- Links the saddle of a scissor jack to the cross pin at its side. It is pushed from both ends with up to 13.3 kN.
- Measured from the saddle rivet (Ø9) along the arm, the cross pin (Ø23) lies at 160 mm.
- Saddle walls: 34.6 mm apart, at the rivet.
- Folded, the arm lies inside a lower arm that is 37.6 mm wide inside and shares the cross pin.
- Between this arm's ears, a round bearing cup of Ø28 sits against the cross pin.
- Its twin, the same piece turned half round, hangs on a rivet 35 mm away. Both swing from 6.5° to 87.5° below the horizontal by equal angles, geared together, and butt at 6.5°.
- The gearing uses 4 mm plates welded inside both sides: three teeth, 45° pitch, root radius 13 mm, tip radius 21 mm.
- A flat label of 80 x 22 mm goes on top.
- Needed: 400,000 a year, for wet and salty use.

The width is squeezed from both sides. The cup needs more than 28 mm between the ears, and the saddle gives 34.6 mm outside. A channel of 2 mm S355, 34 mm outside and 30 mm inside, leaves 1 mm beside the cup and 0.3 mm beside the saddle.

It opens downward, so its web gives the label a flat 24 mm wide. The two 8 mm pilot holes for the progressive die lie beyond the label's ends.

Only 1.8 mm is free on each side inside the lower arm, too little for a turned lip. Each wall is stiffened instead by a long rib, embossed 1.2 mm outward with sloped sides. At the ear a 1.5 mm collar fills the same gap to 0.3 mm and lengthens the bore to 3.5 mm: 6,650 N / (23 x 3.5) = 83 MPa.

Both walls have teeth to match the plates, half a pitch apart, so one pressing serves left and right. The heels are cut to meet squarely at 6.5°. Powder coat keeps out the salt.

CAD program (CadQuery, mm):

```python
"""Upper arm, drawn upside down: origin on the saddle rivet's axis, midway between the walls; x runs to the cross pin (trunnion), z toward the open side."""

import cadquery as cq
from math import acos, cos, degrees, hypot, pi, radians, sin, tan

ARM = 160                        # rivet to trunnion
PIVOT_X = 17.5
LOWEST = 6.5                     # degrees from the horizontal down to the arm when the heels butt
T = 2
BEND_R = 3
CORNER = BEND_R + T          # outside radius of the bends
PLAY = 0.3                   # beside an arm and round its pins, with room for the powder coat
BACK = 18                    # pivots to the outside of the web
FOOT = CORNER - BACK         # where the wall leaves its bend
EAR_R, WEB_END = 17, 144
WEB_START = -10
UPPER_HALF, UPPER_EDGE = 17, (13, 16)     # half width outside; the wall's free edge at the rivet and at the ear
UPPER_COLLAR = 1.5                        # it spaces the nested ears
WEB_HOLE_D, WEB_HOLES = 8, (7, 119)
RIB_X, RIB_Z, RIB_L, RIB_W, RIB_H = 74, 5.5, 104, 4, 1.2
TEETH = 8
SECTOR_TEETH = 3
PITCH = 360 / TEETH
TIP_R, ROOT_R, TOOTH_R = 21, 13, 2
PRESSURE_ANGLE, BACKLASH = 25, 0.55          # 0.3 once coated; the flanks stay free when load closes the pivots
MID_TOOTH = {1: 122, -1: 122 + PITCH / 2}    # degrees from the arm's axis, for each wall
HEEL_DROP = {1: 9.5, -1: 5}                  # folded, a heel begins so far from the rivets' line
RIVET_D = 9
RIVET_HOLE = RIVET_D + PLAY
TRUNNION_D = 23
EAR_HOLE = TRUNNION_D + PLAY


def polar(r, angle):
    return r * cos(radians(angle)), r * sin(radians(angle))


def turned(body, angle):
    return body.rotate((0, 0, 0), (0, 0, 1), angle)


def tooth():
    """One stub tooth along x; each flank is an arc through three points of the involute."""
    base_r = PIVOT_X * cos(radians(PRESSURE_ANGLE))
    involute = lambda r: tan(acos(base_r / r)) - acos(base_r / r)
    half = pi / TEETH / 2 - BACKLASH / 4 / PIVOT_X + involute(PIVOT_X)
    flank = [polar(r, degrees(half - involute(r))) for r in (base_r + 0.2, PIVOT_X + 1, TIP_R)]
    opposite = [(x, -y) for x, y in flank]
    return (
        cq.Workplane("XY")
        .moveTo(ROOT_R / 2, flank[0][1])
        .lineTo(ROOT_R / 2, opposite[0][1])
        .lineTo(*opposite[0])
        .threePointArc(opposite[1], opposite[2])
        .lineTo(*flank[2])
        .threePointArc(flank[1], flank[0])
        .close()
        .extrude(T)
        .edges("|Z and >X")
        .fillet(TOOTH_R)
    )


def sector():
    """The teeth on their root circle, the middle one along x."""
    one_tooth = tooth()
    body = cq.Workplane("XY").circle(ROOT_R).extrude(T)
    for i in range(SECTOR_TEETH):
        body = body.union(turned(one_tooth, (i - 1) * PITCH))
    return (
        body.edges("|Z")
        .filter(lambda e: abs(hypot(e.Center().x, e.Center().y) - ROOT_R) < 0.01)
        .fillet(TOOTH_R)
    )


def wall(side, edge):
    """An arm's flat wall, with its teeth, heel and ear."""
    heel = cq.Workplane("XY").center(0, -HEEL_DROP[side] - BACK / 2).rect(2 * PIVOT_X, BACK).extrude(T)
    below = cq.Workplane("XY").center(0, FOOT - BACK).rect(4 * BACK, 2 * BACK).extrude(T)
    flat = (
        cq.Workplane("XY")
        .polyline([(0, FOOT), (ARM, FOOT), (ARM, edge[1]), (0, edge[0])])
        .close()
        .extrude(T)
    )
    ear = cq.Workplane("XY").center(ARM, 0).circle(EAR_R).extrude(T)
    plate = (
        turned(heel, -LOWEST)
        .union(turned(sector(), MID_TOOTH[side]))
        .cut(below)
        .union(flat)
        .union(ear)
    )
    rim = plate.faces("<Z").edges().vals()

    def is_corner(upright):
        """Whether the rim turns by more than 15 degrees here."""
        point = cq.Vector(upright.Center().x, upright.Center().y, 0)
        a, b = [e.tangentAt(t) for e in rim for t in (0, 1) if (e.positionAt(t) - point).Length < 0.001]
        return a.cross(b).Length > sin(radians(15))

    return plate.edges("|Z").filter(is_corner).fillet(T / 2)


def upper_wall(side):
    return wall(side, UPPER_EDGE)


def channel(half, wall_plate, collar):
    """A web, two toothed walls, rivet holes, and ears with drawn collars."""
    bend = half - CORNER
    outer_x, outer_z = polar(CORNER, -45)
    inner_x, inner_z = polar(BEND_R, -45)
    arm = (
        cq.Workplane("YZ", origin=(WEB_START, 0, 0))
        .moveTo(half, FOOT)
        .threePointArc((bend + outer_x, FOOT + outer_z), (bend, -BACK))
        .lineTo(-bend, -BACK)
        .threePointArc((-bend - outer_x, FOOT + outer_z), (-half, FOOT))
        .lineTo(T - half, FOOT)
        .threePointArc((-bend - inner_x, FOOT + inner_z), (-bend, T - BACK))
        .lineTo(bend, T - BACK)
        .threePointArc((bend + inner_x, FOOT + inner_z), (half - T, FOOT))
        .close()
        .extrude(WEB_END - WEB_START)
    )
    collar_r = (EAR_HOLE + T) / 2
    for side in MID_TOOTH:
        plate = wall_plate(side).rotate((0, 0, 0), (1, 0, 0), 90)
        arm = arm.union(plate.translate((0, side * (half - T / 2) + T / 2, 0)))
        arm = arm.union(
            cq.Workplane("XZ", origin=(ARM, side * half, 0)).circle(collar_r).extrude(-side * collar)
        )
        arm = (
            arm.edges("%CIRCLE")
            .filter(lambda e: abs(e.radius() - collar_r) < 0.01 and abs(e.Center().y - side * half) < 0.01)
            .fillet(T / 2)
        )
    for x, d in ((0, RIVET_HOLE), (ARM, EAR_HOLE)):
        arm = arm.cut(cq.Workplane("XZ", origin=(x, 0, 0)).circle(d / 2).extrude(2 * half, both=True))
    return arm.cut(
        cq.Workplane("XY").pushPoints([(x, 0) for x in WEB_HOLES]).circle(WEB_HOLE_D / 2).extrude(-2 * BACK)
    )


arm = channel(UPPER_HALF, upper_wall, UPPER_COLLAR)
for side in MID_TOOTH:
    for y in (UPPER_HALF, UPPER_HALF - T):
        rib = (
            cq.Workplane(cq.Plane((RIB_X, side * y, RIB_Z), (1, 0, 0), (0, side, 0)))
            .slot2D(RIB_L + 2 * RIB_H, RIB_W + 2 * RIB_H)
            .extrude(RIB_H, taper=45)
        )
        arm = arm.union(rib) if y == UPPER_HALF else arm.cut(rib)
        around = cq.selectors.BoxSelector(
            (RIB_X - RIB_L / 2 - RIB_W, side * (y - 0.1), RIB_Z - RIB_W),
            (RIB_X + RIB_L / 2 + RIB_W, side * (y + RIB_H + 0.1), RIB_Z + RIB_W),
        )
        arm = (
            arm.edges(around)
            .filter(lambda e: abs(e.startPoint().y - e.endPoint().y) < 0.01)
            .fillet(T / 2)
        )

result = arm
```
